Twelve coils are wound round the teeth of a small motor's stator. At the front end something must keep the wire off the steel and hold the end turns in place.

Datum: the stack's end face, z = 0, z outward, a tooth at 0°.
- Stack: 20.6 mm bore, 36 mm outside, teeth 2.6 mm wide every 30°, slot openings 1.6 mm.
- 1 mm holes in the stack at radius 16.9, at 30°, 150° and 270°.
- Paper liners 0.2 mm thick line the slots and stand 0.8 mm out of the stack.
- Coils lie between radii 11.4 and 15.6 and build up over their support by 0.93 mm at the inner end, rising to 2.05 mm at the outer.
- The winding needle passes between neighbouring teeth.
- Room: radius 10.3 to 17.5, up to z = 4.1.
- Winding wire at up to 155 °C, then epoxy cast round it under vacuum.
- Yearly need: 50,000.

I mould it in PPS-GF40, which stays stiff at the winding's temperature and flows into thin walls.

A bar 1.1 mm high lies over each tooth, with its top edges rounded by 0.3 mm so that the wire bends without a sharp corner. It is 2.5 mm wide, a little under the tooth, so the paper liners can stand against its flanks. Recesses 0.9 mm deep under the walls take the liners' ends.

The outer wall is one ring, 34.8 mm across and 3.3 mm high, just above the coils' 3.15 mm. Its inside is a twelve-sided polygon, which gives every coil a flat face to lie against. The inner walls are separate tabs, 4 mm wide and 2.6 mm high; the gaps between them are about as wide as the slot openings and let the needle through.

Three 0.9 mm pegs clock the piece in the stack, and the wound wire then holds it down. The mould parts at z = 0.

The model, in build123d:

```python
"""Front insulator. Lies on the stack's end, clocked by three pegs: a bar over each tooth, and walls that hold the end turns."""

import math
from build123d import *

STATOR_BORE = 20.6
SLOTS, TOOTH_W, SLOT_OPENING = 12, 2.6, 1.6
SLOT_HALF_ANGLE = 180 / SLOTS
TIP_LAND, SLOT_NECK, SLOT_BOTTOM, SLOT_CORNER_R = 10.8, 11.2, 16.2, 0.5  # along the slot's middle line
STACK_HOLE_D, STACK_HOLE_R, STACK_HOLES = 1, 16.9, 3
LINER_OVER = 0.8
LINER_PLAY = 0.05
INSULATOR_D, INSULATOR_T = 34.8, 1.1
INNER_WALL_R, INNER_WALL_T, INNER_WALL_W, INNER_WALL_H = 10.5, 0.9, 4, 2.6
OUTER_WALL_H = 3.3
PEG_PLAY, PEG_L = 0.1, 1
COIL_TO = 15.6
PIN_R = 16.6


def polar(radius, angle):
    return radius * math.cos(math.radians(angle)), radius * math.sin(math.radians(angle))


def slope(angle):
    return math.tan(math.radians(angle))


def outline(corners, plane=Plane.XY):
    """A polygon of corners (x, y) or (x, y, radius)."""
    with BuildSketch(plane) as sketch:
        Polygon(*[c[:2] for c in corners], align=None)
        for x, y, *radius in corners:
            if radius and radius[0]:
                fillet(sketch.vertices().sort_by_distance((x, y, 0))[0], radius[0])
    return sketch.sketch


def flank(along, inset=0):
    """How far a tooth's flank lies from the slot's middle line."""
    return along * slope(SLOT_HALF_ANGLE) - (TOOTH_W / 2 + inset) / math.cos(math.radians(SLOT_HALF_ANGLE))


SLOT_SIDE = [(STATOR_BORE / 2 - 1, SLOT_OPENING / 2), (TIP_LAND, SLOT_OPENING / 2), (SLOT_NECK, flank(SLOT_NECK), 0.3), (SLOT_BOTTOM, flank(SLOT_BOTTOM), SLOT_CORNER_R)]
SLOT = [(x, -y, *r) for x, y, *r in SLOT_SIDE] + SLOT_SIDE[::-1]
STACK_HOLE_ANGLES = [270 + 360 / STACK_HOLES * k for k in range(STACK_HOLES)]


def liner_recesses():
    """Room under the insulator's walls for the liners' ends."""
    recess = offset(outline([corner[:2] for corner in SLOT[1:-1]]), LINER_PLAY, kind=Kind.INTERSECTION)
    with BuildPart() as recesses:
        with BuildSketch():
            with PolarLocations(0, SLOTS, SLOT_HALF_ANGLE):
                add(recess)
        extrude(amount=LINER_OVER + 2 * LINER_PLAY)
    return recesses.part


recesses, side = liner_recesses(), TOOTH_W / 2 - LINER_PLAY
bar = outline([(-side, 0), (side, 0), (side, INSULATOR_T, 0.3), (-side, INSULATOR_T, 0.3)], Plane.YZ.offset(INNER_WALL_R + INNER_WALL_T))
with BuildPart() as tooth:
    extrude(bar, PIN_R - INNER_WALL_R - INNER_WALL_T)
    with BuildSketch():
        with Locations((INNER_WALL_R + INNER_WALL_T / 2, 0)):
            Rectangle(INNER_WALL_T, INNER_WALL_W)
    extrude(amount=INNER_WALL_H)
with BuildPart() as insulator:
    with BuildSketch():
        Circle(INSULATOR_D / 2)
        RegularPolygon(COIL_TO, SLOTS, major_radius=False, rotation=SLOT_HALF_ANGLE, mode=Mode.SUBTRACT)
    extrude(amount=OUTER_WALL_H)
    with PolarLocations(0, SLOTS):
        add(tooth.part)
    add(recesses, mode=Mode.SUBTRACT)
    with BuildSketch():
        with Locations(*[polar(STACK_HOLE_R, a) for a in STACK_HOLE_ANGLES]):
            Circle((STACK_HOLE_D - PEG_PLAY) / 2)
    extrude(amount=-PEG_L)

result = insulator.part
```
